Cooling air for a closed motor comes from a fan on its rear shaft end, which may turn either way at 1,750 rpm. The shaft's shoulder is 16.8 mm across. From it outward, the seat is 15 mm across with a flat 6 mm from the axis, and a circlip sits 13 mm out. The motor's end wall stands 4 mm behind the shoulder. A cover surrounds the fan: 89.5 mm in inside radius up to 9 mm out, then narrowing to about 74 mm at 27 mm, with its air inlet in the end wall at 36 mm. Air must leave forward round the rim. The drive takes about 10 W. Supply 2,000 a year.

Either direction of turning rules out curved blades, so nine straight radial ones stand on a disc 73 mm in radius. That leaves 16.5 mm round the rim for the air, and the blades' ends are cut back to keep about 9 mm from the narrowing cover.

Glass-filled polypropylene is moulded in one piece, parted at the back of the disc. Disc and hub walls are 2.5 mm, the blades 2.1 mm at the disc and 1.4 mm at their tips, with 1° of draft.

The hub is 13 mm long, from shoulder to circlip. Its nose stands 3 mm out of the disc and bears on the shoulder, which holds the disc 7 mm off the motor's wall. The bore is 14.96 mm: a light press that strains the plastic by 0.04/15 = 0.27%. The first 5 mm are opened to 15.5 mm to start it on the shaft. The flat drives the fan; it stands 0.1 mm off the shaft's, to make room for 0.8 mm corner radii against cracking. There is no room for larger ones: into radii of 1.5 mm the corners of the shaft's flat would dig 0.06 mm, where the press takes only 0.02 mm a side. At 0.8 mm they keep to the press's 0.02 mm.

CAD program (build123d, mm):

```python
"""Fan. A light press seats it; the flat drives it, and the circlip keeps it. x = 0 is the shaft's shoulder, and outward is -X."""

import math
from build123d import *

DRAFT = 1
POINT = 118
PRESS = 0.04  # interference of press fits
FAN_R = 72
FAN_L = 24
FAN_BLADES = 9
FAN_WALL = 2.5
FAN_HUB_L, FAN_NOSE, FAN_SEAT_D, FAN_FLAT = 13, 3, 15, 6  # the hub's nose stands out of the disc and bears on the shaft's shoulder
FAN_LEAD_IN = (15.5, 5)  # drill and depth
FAN_FLAT_PLAY, FAN_CORNER = 0.1, 0.8  # the bore's flat stands off the shaft's, so that its corners can be round; into larger radii the shaft's corners would dig


def polar(r, angle):
    return r * math.cos(math.radians(angle)), r * math.sin(math.radians(angle))


def tan(angle):
    return math.tan(math.radians(angle))


def axial(x, r=0, angle=0, way=1):
    """A place at station x whose z points along the shaft."""
    return Plane((x, *polar(r, angle)), x_dir=(0, *polar(1, angle + 90)), z_dir=(way, 0, 0)).location


def outline(corners, plane=Plane.XY):
    """A sketch through corners (u, v) or (u, v, radius)."""
    with BuildSketch(plane) as sketch:
        Polygon(*[corner[:2] for corner in corners], align=None)
        for u, v, *radius in corners:
            if radius:
                fillet(sketch.vertices().sort_by_distance((u, v, 0))[0], radius[0])
    return sketch.sketch


def drilled(d, deep):
    """The room of a blind hole, down from z = 0, with the drill's point."""
    with BuildPart() as hole:
        revolve(outline([(0, 0), (d / 2, 0), (d / 2, -deep), (0, -deep - d / 2 / tan(POINT / 2))], Plane.XZ))
    return hole.part


def tapered(plan, start, end, draft):
    """A sketch (y, z) drawn along the shaft from one station to another, narrowing by the draft."""
    with BuildPart() as body:
        extrude(plan, amount=abs(end - start), taper=draft)
    return Plane.YZ.offset(start) * (body.part if end > start else body.part.mirror(Plane.XY))


def fan_moulding():
    """Radial blades on a disc, for either way of turning"""
    hub, back, front, tip = FAN_SEAT_D / 2 + FAN_WALL, -FAN_NOSE, -FAN_NOSE - FAN_WALL, -FAN_NOSE - FAN_L
    with BuildPart() as fan:
        with BuildSketch(mode=Mode.PRIVATE) as blades:
            with PolarLocations((FAN_R + hub) / 2, FAN_BLADES, 90):
                Rectangle(FAN_R - hub + 3, FAN_WALL - 0.3)
        add(tapered(blades.sketch, back, tip, DRAFT))
        revolve(outline([(back, 0), (back, FAN_R), (tip + 11, FAN_R - 0.5, 10), (tip, FAN_R - 10, 10), (tip, 42, 15), (2 - FAN_HUB_L, 24, 15), (2 - FAN_HUB_L, 0)]),
                Axis.X, mode=Mode.INTERSECT)
        revolve(outline([(0, 0), (0, hub), (back, hub + 0.1, 1.2), (back, FAN_R + 1), (front, FAN_R + 1), (front, hub + 0.3, 1.2), (-FAN_HUB_L, hub), (-FAN_HUB_L, 0)]), Axis.X)
        fillet(fan.edges(Select.NEW).filter_by_position(Axis.X, tip, back - 1), 0.7)
        with BuildSketch(Plane.YZ) as bore:
            Circle((FAN_SEAT_D - PRESS) / 2)
            with Locations((0, FAN_FLAT + FAN_FLAT_PLAY)):
                Rectangle(FAN_SEAT_D, FAN_SEAT_D, align=(Align.CENTER, Align.MIN), mode=Mode.SUBTRACT)
            fillet(bore.vertices().group_by(Axis.Y)[-1], FAN_CORNER)
        extrude(amount=-FAN_HUB_L, mode=Mode.SUBTRACT)
    return fan.part


with BuildPart() as fan:
    add(fan_moulding())
    with Locations(axial(0)):
        add(drilled(*FAN_LEAD_IN), mode=Mode.SUBTRACT)

result = fan.part
```
